- The vertical arm of a gantry robot. It slides through a carriage and carries 35 kg at its foot. It is lifted and carried along, so it must be light.
- Datum: its axis. Two guides, each 30 mm high with a 20 mm rail, run between cheeks 148 mm apart, centred 22.5 mm behind the axis.
- A rack on a 20 mm bar seats 44 mm behind the axis.
- From the lowest guide block's end up to the drive pinion's axis is 407 mm. Stroke is 700 mm.
- End plates fasten with M8 screws, 22.5 mm from the axis both ways.
- Two 6 mm hoses and a 5 mm cable enter at the front, between 230 and 400 mm above the foot, and run down inside.
- Drive force: 2,490 N at most.
- 100 a year.

Stroke and guide length need 1,107 mm. I make the ram 1,200, which leaves room for the pinion at the top and the tool's plate at the foot.

A stock 90 x 90 mm slotted profile in 6063-T6 suits this volume, with no die to pay for. It weighs about 8 kg; a 90 x 90 x 5 steel tube would be 16. Its slots take nuts for rails and rack, its four cores are tapped M8, 24 mm deep at both ends, and the hollow middle takes the lines.

The guides leave 148 − 60 = 88 mm between rail seats, so each side is milled 1 mm down. The cut starts 12.5 mm behind the axis and leaves a step that the rail lies against. The back is milled 1 mm too, in the same setting, since an extrusion's bow and twist would bind the blocks. Three 10 mm holes in the front wall let the lines in. The ram is then anodised.

CAD program (FreeCAD, mm):

```python
"""Ram. Each rail lies against the step that its seat leaves."""

import FreeCAD as App
import Part
from FreeCAD import Vector

UP = Vector(0, 0, 1)
DOWN = Vector(0, 0, -1)
BACK = Vector(0, 1, 0)


def grid(first, second):
    return [(a, b) for a in first for b in second]


def row(pitch, count, middle=0):
    return [middle + (k - (count - 1) / 2) * pitch for k in range(count)]


RAIL_W = 20
RAM = 90
RAM_L = 1200
RAM_SKIM = 1  # milled off under both rails and off the back, which carries the rack, in one setting
SLOT_OFF = 22.5
SLOT, SLOT_LIP, SLOT_ROOM, SLOT_DEEP, CORE = 10, 4.5, 20, 13.5, 6.8  # 45 series, slot 10
CORES = grid(row(2 * SLOT_OFF, 2), row(2 * SLOT_OFF, 2))
RAIL_SEAT_FROM = SLOT_OFF - RAIL_W / 2
HOSE_HOLES = [(-4, 250), (0, 400), (4, 230)]
HOSE_HOLE = 10
RAM_WALL = 3.5


def drilled(d, depth, way, spots):
    return [Part.makeCylinder(d / 2, depth, Vector(*spot), way) for spot in spots]


# The M8 threads are cut straight into the cores, which have the tap drill's size
RAM_HOLES = (
    drilled(8, 24, UP, [(x, y, 0) for x, y in CORES])
    + drilled(8, 24, DOWN, [(x, y, RAM_L) for x, y in CORES])
    + drilled(HOSE_HOLE, RAM_WALL + 1, BACK, [(x, -RAM / 2, z) for x, z in HOSE_HOLES]))


def prism(points):
    """A bar of the ram's length from the (x, y) corners of its section."""
    corners = [Vector(x, y, 0) for x, y in points]
    return Part.Face(Part.makePolygon(corners + corners[:1])).extrude(Vector(0, 0, RAM_L))


def rounded_bar(size, radius, x=0, y=0):
    """A square bar of the ram's length about (x, y), with rounded long edges."""
    bar = Part.makeBox(size, size, RAM_L, Vector(x - size / 2, y - size / 2, 0))
    return bar.makeFillet(radius, [e for e in bar.Edges if e.BoundBox.ZLength > RAM_L / 2])


def ram_profile():
    half, lip, room = RAM / 2, SLOT / 2, SLOT_ROOM / 2
    groove = [(half, lip), (half - SLOT_LIP, lip), (half - SLOT_LIP, room), (half - 8, room), (half - SLOT_DEEP, 5.5)]
    hollow = [(0, 15.5), (27.5, 15.5), (33, 10), (half - RAM_WALL, 10)]
    side = [prism([(x, off - y) for x, y in groove[::-1]] + [(x, off + y) for x, y in groove])
            for off in row(2 * SLOT_OFF, 2)]
    side.append(prism([(x, -y) for x, y in hollow] + hollow[::-1]))
    cuts = [s.rotated(Vector(0, 0, 0), UP, turn) for turn in (0, 90, 180, 270) for s in side]
    cuts += [Part.makeCylinder(CORE / 2, RAM_L, Vector(x, y, 0)) for x, y in CORES]
    cuts += [rounded_bar(7, 1, x, y) for x, y in grid(row(77, 2), row(77, 2))]
    return rounded_bar(RAM, 3).cut(cuts).removeSplitter()


skims = [Part.makeBox(RAM, 2 * RAM_SKIM, RAM_L, Vector(-RAM / 2, RAM / 2 - RAM_SKIM, 0))]
skims += [Part.makeBox(2 * RAM_SKIM, RAM / 2, RAM_L, Vector(x - RAM_SKIM, RAIL_SEAT_FROM, 0)) for x in row(RAM, 2)]

ram = ram_profile().cut(skims).removeSplitter()
ram = ram.cut(RAM_HOLES).removeSplitter()

result = ram
Part.show(result)
```
